A rear wheel of a warehouse vehicle turns on an axle that needs a seat in the chassis side plate, which is 4.76 mm of weldable steel. Measured outward from the plate's outer face, the axle is 19.98 mm in diameter and its tip lies at -2 mm. The inner ring of the first 6204 bearing, 28.6 mm across, must rest against this part at 10.5 mm, while everything outside that ring turns. An M10 screw through the axle ends at -20 mm and pulls it inward. The axle's far end sits in a 25 mm hole in a sheet 77 mm out, and the two seats must be in line after the chassis is welded. The wheel carries 1,500 N, about half of it here; 40 are needed a year.

The part becomes one with a welded plate, so it is turned from S235. A 30 mm body passes through the plate, and a 36 mm flange stops against the outer face and sets the depth.

The last 2 mm of the nose are only 27 mm across, so they touch the inner ring and nothing that turns. The socket is 20 mm in diameter and 14.5 mm deep. Its floor lies 2 mm beyond the axle's tip, so the screw clamps the bearing rings and does not bottom the axle. About 10 mm of it bears on the axle: 750 N / (20 x 10) = 3.8 MPa.

Welding pulls the plate, so the socket is reamed afterwards, in line with the hole in the outer sheet. The M10 thread runs right through to -28 mm, and the screw holds in about 13 mm of it.

CAD program (OpenSCAD, mm):

```openscad
// Axle boss. Its socket is reamed after welding, in line with the hole in the wheel housing.

$fn = 96;
eps = 0.01;

WHEEL_BAY = 77;
REAR_HUB = 56;
BOSS_D = 30;
BOSS_NOSE = (WHEEL_BAY - REAR_HUB) / 2;
BOSS_END = -28;
B6204 = [20, 47, 14];

// A round piece from its half section, as [diameter, z], revolved about z.
module turned(points) {
    rotate_extrude()
        polygon([for (p = points) [p[0] / 2, p[1]]]);
}

AXLE_SOCKET = 14.5;
SOCKET_DRILL = B6204[0] - 0.5;

boss_profile = [
    [0, BOSS_END], [BOSS_D - 2, BOSS_END], [BOSS_D, BOSS_END + 1], [BOSS_D, 0],
    [36, 0], [36, BOSS_NOSE - 2], [27, BOSS_NOSE - 2], [27, BOSS_NOSE], [0, BOSS_NOSE]
];

// The reamed socket, with the drill's point below it and a 0.5 mm chamfer at its mouth.
module socket() {
    floor_z = BOSS_NOSE - AXLE_SOCKET;
    turned([
        [0, floor_z - 0.3 * SOCKET_DRILL],
        [SOCKET_DRILL, floor_z],
        [B6204[0], floor_z],
        [B6204[0], BOSS_NOSE - 0.5],
        [B6204[0] + 1 + 2 * eps, BOSS_NOSE + eps],
        [0, BOSS_NOSE + eps]
    ]);
}

difference() {
    turned(boss_profile);
    translate([0, 0, BOSS_END - eps])
        cylinder(d = 10, h = BOSS_NOSE - BOSS_END + 2 * eps);
    socket();
}
```
